A robot's upper arm is an aluminium tube with a joint at each end. This part connects tube and joint.

Datum: the common axis and the shoulder on the joint's housing, toward the tube positive.
- The housing's neck is 112 mm outside, 104 mm bore, and ends at +12. Ten countersunk M4 screws pass radially inward through it at +6, the first at 18°.
- The housing and its cover band are 116 mm across.
- The tube is 86 mm outside and begins at +39. Its mouth is bored to 81 mm for 26 mm. A 4 mm cross hole lies 12.5 mm from its end, at 0°.
- The joints at the tube's two ends must have parallel axes.
- Wires and their plugs, up to 10 mm across, pass through.
- Load: 150 Nm, as bending or as twist.
- The joint comes off for repair; the tube need not.
- 600 a year.

One side must come apart and the other need not, so the joint side is screwed and the tube side is bonded. Turning from 6061 gives both diameters in true alignment.

A pilot of 103.95 mm enters the neck and holds ten M4 threads in a wall about 8 mm thick. A 116 mm rim, level with the housing, stops against the neck's end, then a cone leads down to a collar 3 mm larger than the tube, which hides the tube's edge.

The spigot is 80.9 mm across and 25 mm long, leaving 0.05 mm all round for adhesive. A twist of 150 Nm shears that bond with about 0.6 MPa. The spigot's wall is 4 mm; 150 Nm of bending gives 8.5 MPa there.

Adhesive alone wouldn't set the angle. A reamed cross hole takes a 4 mm pin through the tube, and it is drilled in the same jig as the M4 threads, so both joints line up. The 73 mm hollow passes the plugs easily.

The part in FreeCAD (millimetres):

```python
"""Upper tube end. z = 0 is the shoulder on the joint's housing, and z points toward the tube. Pilot, rim, cone, collar, and the spigot on which the tube is bonded and pinned."""

import FreeCAD as App
import Part
from FreeCAD import Vector
from math import cos, radians, sin

r, neck, pilot_r, screw, seam_screws = 58, 12, 52, 4, 10
PILOT_PLAY = 0.025
PRESS = 0.02
BOND_GAP = 0.05
LEAD_IN = 0.5
UPPER_TUBE = (86, 80)
UPPER_END = (18, 29, 39)
TUBE_LAP, TUBE_SEAT, CROSS_PIN = 25, 0.5, (4, 8)  # bonded spigot; what is bored from the tube's wall; the pin that clocks it
TRIM_GROOVE = (0.5, 1.2)
PITCH = {4: 0.7}
X = Vector(1, 0, 0)


def polar(r, angle, z=0):
    return Vector(r * cos(radians(angle)), r * sin(radians(angle)), z)


def around(count, start=0):
    return [start + 360 * k / count for k in range(count)]


def turned(points):
    """Revolves (radius, z) points about z; a third number chamfers that corner."""
    path = []
    for before, p, after in zip([points[-1], *points], points, [*points[1:], points[0]]):
        corner = Vector(p[0], 0, p[1])
        if len(p) > 2:
            for q in (before, after):
                way = Vector(q[0], 0, q[1]) - corner
                path.append(corner + way * (p[2] / way.Length))
        else:
            path.append(corner)
    face = Part.Face(Part.makePolygon([*path, path[0]]))
    return face.revolve(Vector(0, 0, 0), Vector(0, 0, 1), 360)


def ring(inner, outer, z0, z1):
    return turned([(inner, z0), (outer, z0), (outer, z1), (inner, z1)])


def drill(at, along, d, depth):
    return Part.makeCylinder(d / 2, depth + 0.5, at - along * 0.5, along)


def trim_groove(r, z):
    """The fine line beside a band, as floor radius, from, to."""
    return r - TRIM_GROOVE[0], z, z + TRIM_GROOVE[1]


tube = UPPER_TUBE
rim, cone, collar = UPPER_END
pilot, spigot = pilot_r - PILOT_PLAY, tube[1] / 2 + TUBE_SEAT - BOND_GAP
bore, waist, end = pilot_r - 2 * screw, spigot - 4, collar + TUBE_LAP

outside = [(r, neck), (r, rim), (tube[0] / 2 + 1.5, cone), (tube[0] / 2 + 1.5, collar, LEAD_IN)]
body = turned([(bore, 1), (pilot, 1, LEAD_IN), (pilot, neck), *outside, (spigot, collar), (spigot, end, 1), (waist, end), (waist, neck + 10), (bore, neck + 2)])

floor, z0, z1 = trim_groove(r, (neck + rim - TRIM_GROOVE[1]) / 2)
body = body.cut(ring(floor, floor + 2 * TRIM_GROOVE[0], z0, z1))

# One jig drills them all, so the cross pin clocks the seam's screws.
thread = pilot_r - bore + 2 * PITCH[screw]
holes = [drill(polar(pilot, a, neck / 2), polar(-1, a), screw, thread) for a in around(seam_screws, 180 / seam_screws)]
holes.append(drill(Vector(spigot, 0, collar + TUBE_LAP / 2), -X, CROSS_PIN[0] - PRESS, CROSS_PIN[1]))

result = body.cut(holes)
Part.show(result)
```
